- Universal joint between shank and foot of a 35 kg walking robot. It must also stop both motions when the leg is limp.
- Datum: middle of the pitch axis (y); x forward, z up. The roll axis runs along x, 17.5 mm lower.
- Pitch: an 8 mm pin, held in shank bearings whose inner faces are at y = ±16.5.
- Roll: an 8 mm pin in two flanged bushes, 10 mm outside, 7.5 long, flanges 15 × 1. The foot's lugs face each other at x = −15.15 and 11.15.
- Travel: pitch −50° to 30° (toe down), roll ±15°. Stop 1° beyond.
- To stop against: the shank's rounded end, radius 9, centred at x 0.5, z 19.7, 26 wide, cast in aluminium with 1.5° of draft to each side of y = 0; and two foot ribs, 3.7 wide on top at y = ±7.2, their tops 13 below the roll axis.
- Loads: 3 kN along the leg; 50 N m at the pitch stops, 29 at the roll stops.
- 6,000 a year.

Two crossing bores and four stop faces must fit in a space about 33 mm wide. Investment casting forms all that in one piece. I choose 304 stainless steel because it is tough and needs no coating on the stop faces.

- **Pitch bosses** are faced at y = ±16.35, which leaves 0.15 mm to each bearing. The 8 mm bore is reamed for a bonded pin.
- **Roll bore** is 10 mm for the bushes, in a body 24 mm long. With the flanges on, 0.15 mm of play remains at each lug.
- **Pitch stops** are two horns, 12 mm wide, hollowed to the shank's round end. Draft on both makes them touch first along a line at y = 0. The aluminium yields at about 160 MPa, so it flattens there by some 0.05 mm, until a strip about 2.5 mm wide bears. The force points at the round end's centre, 19.7 mm from the axis, at about 40° to the line between the two. Its lever is thus 19.7 × sin 40° = 12.7 mm, and a horn takes 50 / 0.0127 = 3.9 kN.
- **Roll stop** is a V-shaped heel. Its flanks slope at 16°, so at 16° of roll one lies flat on a rib. There the force is about 29 / 0.0072 = 4 kN.

Only bores and end faces are machined.

CAD program (CadQuery, mm):

```python
"""Ankle cross."""

import math
import cadquery as cq

SHANK, ANKLE_DROP = 300, 17.5
LIMITS = {"ankle pitch": (-50, 30), "ankle roll": (-15, 15)}
DRAFT = 1.5
ANKLE_OVERRUN = 1
HORN, HEEL = (17, 3, 33, 6), (-10, 6, 12.6)        # on the ankle cross: reach, tip radius, degrees from the spine, half width; from x, to x, half width


def stops(axis, overrun=ANKLE_OVERRUN):
    return LIMITS[axis][0] - overrun, LIMITS[axis][1] + overrun


LEAD_IN = 0.3
SPINE = [(-190, 8, 16), (-280.3, 0.5, 9)]
BALLS = {"Ankle": ("GE8C", 8, 8)}      # spherical plain bearings: type, bore, width of the inner ring
PIVOT, BUSH = 8, (10, 7.5, 15)                                           # flanged bush: outside, length, flange
END_PLAY = 0.15
PIVOT_Y = 20.5
CROSS_BACK, CROSS_FRONT, BLOCK_RIB_TOP = -14, 10, -13
CROSS_HALF = PIVOT_Y - BALLS["Ankle"][2] / 2 - END_PLAY


def polar(r, degrees):
    a = math.radians(degrees)
    return r * math.cos(a), r * math.sin(a)


def belt(circles):
    """The outline that runs anticlockwise round circles (x, z, r)."""
    following = circles[1:] + circles[:1]
    normals = [math.atan2(v1 - v0, u1 - u0) - math.acos((r0 - r1) / math.hypot(u1 - u0, v1 - v0))
               for (u0, v0, r0), (u1, v1, r1) in zip(circles, following)]

    def on(c, a):
        return c[0] + c[2] * math.cos(a), c[1] + c[2] * math.sin(a)

    outline = cq.Workplane("XZ").moveTo(*on(circles[0], normals[-1]))
    for k, c in enumerate(circles):
        a = normals[k - 1]
        turn = (normals[k] - a) % math.tau
        outline = outline.threePointArc(on(c, a + turn / 2), on(c, a + turn))
        outline = outline.lineTo(*on(following[k], normals[k]))
    return outline.close()


def pitch_horns():
    """Each is hollowed to the spine's round end, as that lies at its stop."""
    (z, x, r), (reach, tip, aside, half), horns = SPINE[1], HORN, []
    for stop, way in zip(stops("ankle pitch"), (-1, 1)):
        angle = math.degrees(math.atan2(z + SHANK, x)) + stop
        horn = belt([(0, 0, 7.2), (*polar(reach, angle + aside * way), tip)]).extrude(half, taper=DRAFT)
        hollow = (
            cq.Workplane("XZ")
            .moveTo(*polar(math.hypot(x, z + SHANK), angle))
            .circle(r)
            .extrude(2 * half, taper=-0.6)
        )
        horns.append(horn.cut(hollow))
    return horns


def ankle_cross_casting():
    """Two horns stop the pitch on the end of the shank's spine, and a V-shaped heel stops the roll on the foot block's ribs"""
    roll = stops("ankle roll")[1]
    bottom, top = BLOCK_RIB_TOP / math.cos(math.radians(roll)) - ANKLE_DROP, -ANKLE_DROP - 1
    heel = (
        cq.Workplane("XZ")
        .moveTo((HEEL[0] + HEEL[1]) / 2, (bottom + top) / 2)
        .rect(HEEL[1] - HEEL[0], top - bottom)
        .extrude(HEEL[2], taper=roll)
    )
    low, high, back, front = -ANKLE_DROP - 5, -ANKLE_DROP + 5, CROSS_BACK + 1.4, CROSS_FRONT - 1.4
    outline = [(back, low, 2), (front, low, 2), (front, high, 2), (0, 0, 8.2), (back, high, 2)]
    drum = cq.Workplane("XZ", origin=(0, -5, 0)).circle(7.6).extrude(CROSS_HALF - 5, taper=DRAFT)

    half = belt(outline).extrude(6.8, taper=DRAFT).faces("<Y").edges().fillet(1.5).union(drum)
    for horn in pitch_horns():
        half = half.union(horn)
    return half.union(heel).mirror("XZ", union=True)


def make_ankle_cross():
    front = cq.Workplane("YZ", origin=(CROSS_FRONT, 0, -ANKLE_DROP))
    back = cq.Workplane("YZ", origin=(CROSS_BACK, 0, -ANKLE_DROP))
    pivot = cq.Workplane("ZX", origin=(0, CROSS_HALF, 0))
    return (
        ankle_cross_casting()
        .cut(front.circle(10).extrude(2))
        .cut(back.circle(10).extrude(-2))
        .copyWorkplane(pivot)
        .cskHole(PIVOT, PIVOT + 2 * LEAD_IN, 90)
        .copyWorkplane(cq.Workplane("YZ", origin=(CROSS_FRONT, 0, -ANKLE_DROP)))
        .cskHole(BUSH[0], BUSH[0] + 2 * LEAD_IN, 90)
    )


result = make_ankle_cross()
```
